At the end of each drone arm a housing joins the 40 mm tube to the motor and shelters the motor's controller. With the origin where rotor and arm axes cross, x outward, z up, in mm, the tube ends at x = −52; the motor, 92 across, sits at z = 14 on a 33 mm pilot 2 high, below which the shaft's turning retainer, 17 across, reaches to z = 11, with four M4 screws at 21 radius and 45°, and its leads come down at x = 33.5 through a grommet for a 13 mm hole; the controller, potted against water, 50 × 44 × 18 and centred at x = −8, cools through its top, has M3 screws at y = ±28, and is fed by a loom whose 21 × 10 plug must pass into the tube. The motor lifts 173 N and twists with 8 N m, rain and spray come from all sides, the controller must be reachable from below, and 1,200 are needed a year.

One body does three jobs: it grips the tube, carries the motor and takes the controller's heat. I mill it from 6061-T6, which conducts well. That needs no die, though at 1,200 a year a casting is worth pricing.

The pod is 92 mm round, like the motor, and 30 mm deep. An 82 mm cavity opens downward. Its ceiling lies at z = 8, so 6 mm of metal carries the motor and spreads the heat. Only 2.5 mm is left within the pilot's bore, which is 3.5 mm deep to clear the turning retainer by 0.5 mm. The controller reaches down to z = −10, 6 mm above the cavity's mouth, where a cover goes on four M3 screws.

A neck takes 51 mm of tube. At its mouth the lift makes 173 N × 103 mm = 18 N m. The neck's first 24.5 mm is open on top for a separate cap, 24 mm long, whose four M4 screws clamp the tube. Further in the bore is closed, and one rivet fixes the tube's angle. A 24 mm way lets the plug through.

The part in build123d (millimetres):

```python
"""Pod."""

import math
from build123d import *

ROTOR_R = 900
TUBE_D = 40
GLUE_PLAY = 0.1
OUTER_TO = 848
CLEAR = {3: 3.4, 4: 4.5, 5: 5.5, 6: 6.6}
PITCH = {3: 0.5, 4: 0.7, 5: 0.8, 6: 1}
LEAD_IN = 0.5
BIG_CORNER = 8.2
RIVET_HOLE = 3.3
SLEEVE_D = 46
POD_D, POD_BOTTOM, POD_TOP, POD_CAVITY, POD_CEILING, POD_FLARE = 92, -16, 14, 82, 8, 50
NECK_FROM, NECK_TO, WING_W, WING_LOW, WING_HIGH = -103, -49, 66, -8, 7
WING_SLOT_Y, WING_SLOT_W, WING_SLOT_TO = 24.5, 6.35, -52  # a groove parts each side rib from the tube's socket
CAP_L = 24
CAP_GAP = 1
CAP_SCREWS = [(x, y) for x in (-97, -86) for y in (-28.5, 28.5)]
POD_RIVET_X = -66
POD_WAY_D = 24
POD_WAY_Z = -2
PHASE_X = 33.5
PHASE_D = 13
COVER_SCREW_R = 40
COVER_BOSS = 11
COVER_TAP = 8
ESC_X = -8
ESC_EAR_Y = 28
ESC_SCREWS = [(ESC_X, ESC_EAR_Y), (ESC_X, -ESC_EAR_Y)]
MOTOR_SCREW_R = 21
PILOT_D = 33
PILOT_H = 2
UP, DOWN = (Align.CENTER, Align.CENTER, Align.MIN), (Align.CENTER, Align.CENTER, Align.MAX)
CUT = Mode.SUBTRACT


def polar(r, degrees):
    return r * math.cos(math.radians(degrees)), r * math.sin(math.radians(degrees))


def ring_of(r, count, first=0):
    return [polar(r, first + 360 * k / count) for k in range(count)]


def outline(points, corner=0, plane=Plane.XY):
    with BuildSketch(plane) as sketch:
        with BuildLine():
            Polyline(*points, close=True)
        make_face()
        if corner:
            fillet(sketch.vertices(), corner)
    return sketch.sketch


def revolved(profile):
    """A solid about z from its half section, (radius, z)."""
    with BuildPart() as part:
        revolve(outline(profile, plane=Plane.XZ), Axis.Z)
    return part.part


def drilled(d, depth):
    """A blind hole down from z = 0, with the drill's point."""
    return revolved([(0, 0), (d / 2, 0), (d / 2, -depth), (0, -depth - 0.3 * d)])


def tap_hole(d, depth):
    """A blind thread down from z = 0, in a hole that is three pitches deeper."""
    with BuildPart() as hole:
        add(drilled(d - PITCH[d], depth + 3 * PITCH[d]))
        Cylinder(d / 2, depth, align=DOWN)
    return hole.part


def sunk_head(d):
    return 2.24 * d + 0.1


def countersink(d, depth):
    """The hole for an ISO 10642 screw, down from z = 0."""
    head, hole = sunk_head(d) / 2, CLEAR[d] / 2
    return revolved([(0, 0), (head, 0), (hole, hole - head), (hole, -depth), (0, -depth)])


def seat(d, depth):
    """A bore down from z = 0, with its lead-in."""
    return revolved([(0, 0), (d / 2 + LEAD_IN, 0), (d / 2, -LEAD_IN), (d / 2, -depth), (0, -depth)])


def at_x(x, way=1, y=0, z=0):
    return Location((x, y, z), (0, 90 * way, 0))


def under(x, y, z):
    return Location((x, y, z), (180, 0, 0))


def near(vertices, *points):
    return [vertices.sort_by_distance((*p, 0))[0] for p in points]


COVER_SCREWS, MOTOR_SCREWS = ring_of(COVER_SCREW_R, 4, 45), ring_of(MOTOR_SCREW_R, 4, 45)


def neck_section(low, high):
    with BuildSketch(Plane.YZ) as section:
        Circle(SLEEVE_D / 2)
        with Locations((0, (low + high) / 2)):
            Rectangle(WING_W, high - low)
        fillet(near(section.vertices(), *[(s * TUBE_D / 2, z) for s in (1, -1) for z in (low, high)]), BIG_CORNER)
    return section.sketch


def pod_cavity(inset=0):
    with BuildSketch() as sketch:
        Circle(POD_CAVITY / 2 - inset)
        with Locations(*COVER_SCREWS):
            Circle(COVER_BOSS / 2 + inset, mode=CUT)
        fillet(sketch.vertices().filter_by(lambda v: abs(v.Y) > 1), 5 - inset)
    return sketch.sketch


with BuildPart() as pod:
    with BuildSketch(Plane.XY.offset(POD_BOTTOM)) as base:
        Circle(POD_D / 2)
        Rectangle(-NECK_TO, WING_W, align=(Align.MAX, Align.CENTER))
        fillet(near(base.vertices(), (-WING_W / 2, WING_W / 2), (-WING_W / 2, -WING_W / 2)), POD_FLARE)
    extrude(amount=POD_TOP - POD_BOTTOM)
    extrude(Pos(NECK_FROM, 0, 0) * neck_section(WING_LOW, POD_TOP), NECK_TO - NECK_FROM, dir=(1, 0, 0))
    with BuildSketch(Plane.XY.offset(WING_HIGH)), Locations((NECK_FROM, WING_SLOT_Y), (NECK_FROM, -WING_SLOT_Y)):
        SlotCenterToCenter(2 * (WING_SLOT_TO - NECK_FROM), WING_SLOT_W)
    extrude(amount=SLEEVE_D, mode=CUT)
    with Locations((NECK_FROM, 0, 0)):  # the cap's place
        Box(CAP_L + CAP_GAP / 2, 2 * WING_W, SLEEVE_D, align=(Align.MIN, Align.CENTER, Align.MIN), mode=CUT)
    with Locations(at_x(NECK_FROM, -1)):
        Cylinder((TUBE_D + GLUE_PLAY) / 2, OUTER_TO - ROTOR_R - NECK_FROM, align=DOWN, mode=CUT)
    with Locations(at_x(NECK_FROM, -1, z=POD_WAY_Z)):
        add(drilled(POD_WAY_D, -NECK_FROM - POD_CAVITY / 2 + 2), mode=CUT)
    extrude(Pos(0, 0, POD_BOTTOM) * pod_cavity(), POD_CEILING - POD_BOTTOM, mode=CUT)
    with Locations((0, 0, POD_TOP)):
        add(seat(PILOT_D + 0.05, PILOT_H + 1.5), mode=CUT)
    with Locations(*[under(x, y, POD_CEILING) for x, y in MOTOR_SCREWS]):
        add(countersink(4, POD_TOP - POD_CEILING), mode=CUT)
    with Locations(*[under(x, y, POD_BOTTOM) for x, y in COVER_SCREWS]):
        add(tap_hole(3, COVER_TAP), mode=CUT)
    with Locations(*ESC_SCREWS):
        Hole(1.5)
    with Locations((PHASE_X, 0)):
        Hole(PHASE_D / 2)
    with Locations(*CAP_SCREWS):
        Hole(2)
    with Locations((POD_RIVET_X, 0)):
        Cylinder(RIVET_HOLE / 2, SLEEVE_D, align=UP, mode=CUT)

result = pod.part
```
